Drive wheels of a 14.7 kg mower robot need grip on wet grass and slopes. This is the part that touches the ground.

Datum: the wheel's inner face, with distances measured outward along the axle; mm.

- Rim of glass-filled polypropylene, 40 wide, 189 across at the inner face and 190 at 31.5. It has twelve ridges, 3 to 3.6 wide and 1.2 to 1.3 high, every 30°, from 6 to 31.5.
- A round cover, 189 across, closes the wheel; its edge runs from 40 to 45.4. The tread should hide the rim's edge beside it.
- Rolling diameter 221, which the speed control relies on; the wheel arch has a radius of 120.
- Load: 48 N at rest, and up to 72 N of driving force (8 N m).
- It must not work loose or turn on the rim.
- Sun, mud and paving.
- 120,000 a year.

A separate tyre could creep on the rim, so I mould the tread straight onto it. A thermoplastic elastomer bonds to polypropylene while hot, and it closes round the twelve ridges, which carry the torque even if the bond gives way.

The base is about 4 mm thick and 46 mm wide. Its outer 6 mm stand beyond the rim and wrap the cover's edge.

Grip comes from 36 teeth that stand 11.5 mm high, alternately toward the inner and the outer side. The two rows overlap in the middle. Each tooth narrows from about 11 mm at its root to 4 mm at its tip, so it digs in and sheds mud. A notch 7 mm deep gives it two shorter edges. If a single tooth takes all 72 N at its tip, the bending stress at the notch's floor is about 2 MPa.

The mould parts at mid-width, with draft both ways, and two jaws form the notches.

CAD program (CadQuery, mm):

```python
"""Wheel tread."""

import math
import cadquery as cq

WHEEL_R = 110.5
WHEEL_W = 46


def slope(degrees):
    return math.tan(math.radians(degrees))


def turned(profile):
    """A section of corners (r, z) turned about the Z axis."""
    return cq.Workplane("XZ").polyline(profile).close().revolve(360, (0, 0, 0), (0, 1, 0))


WEB_Z = 30
DRUM_W = 40
TYRE_R = 95
ROOT_R = 99
TEETH = 36
NOTCH = [(WHEEL_R, 8), (WHEEL_R - 7, 10), (WHEEL_R - 7, 16), (WHEEL_R, 17.6)]  # in each tooth


def rim_body():
    root_z, edge_z = WEB_Z + 1.5, 6
    grow = 2 * (root_z - edge_z) * slope(0.7)
    keys = (
        cq.Workplane(cq.Plane(origin=(0, 0, root_z), xDir=(1, 0, 0), normal=(0, 0, -1)))
        .polarArray(TYRE_R - 0.3, 0, 360, 12)
        .rect(2.4 + grow, 3 + grow)
        .extrude(root_z - edge_z, taper=0.7)
    )
    return turned([(0, 0), (TYRE_R - 0.5, 0), (TYRE_R, root_z), (TYRE_R - 0.2, DRUM_W), (0, DRUM_W)]).union(keys)


def tread_tooth():
    """A notched tooth of the inner row, on +x; it has draft both ways from the tread's middle."""

    def tuck(z):
        return abs(z - WHEEL_W / 2) * slope(0.7)

    def tip(*levels):
        return [(WHEEL_R - tuck(z), z) for z in levels]

    def section(z):
        """The tooth in plan at height z, drawn in all round by the draft."""
        inset = tuck(z)
        r0, r1 = ROOT_R - 2, WHEEL_R + 1
        flank = (6 - 1.6) / (r1 - r0)
        root = 6 - flank * inset - inset * math.hypot(1, flank)
        end = 1.6 + flank * inset - inset * math.hypot(1, flank)
        points = [(r0 + inset, -root), (r1 - inset, -end), (r1 - inset, end), (r0 + inset, root)]
        return cq.Wire.makePolygon([cq.Vector(x, y, z) for x, y in points], close=True)

    side = [(ROOT_R - 1.5, 0.3), *tip(1.6, NOTCH[0][1]), *NOTCH[1:3], *tip(NOTCH[3][1], WHEEL_W / 2, 28), (ROOT_R - 1.5, 31)]
    flanks = cq.Solid.makeLoft([section(z) for z in (-1, WHEEL_W / 2, 40)], True)
    return cq.Workplane("XZ").polyline(side).close().extrude(8, both=True).intersect(cq.Workplane(obj=flanks))


inner = tread_tooth()
rows = [inner, inner.mirror("XY", (0, 0, WHEEL_W / 2))]

tread = turned([(TYRE_R - 2, 0), (ROOT_R - 0.3, 0), (ROOT_R, WHEEL_W / 2), (ROOT_R - 0.3, WHEEL_W), (TYRE_R + 0.1, WHEEL_W),
                (TYRE_R - 0.1, DRUM_W), (TYRE_R - 2, DRUM_W)])
for k in range(TEETH):
    tread = tread.union(rows[k % 2].rotate((0, 0, 0), (0, 0, 1), 360 / TEETH * k - 90))
tread = tread.cut(rim_body())

result = tread
```
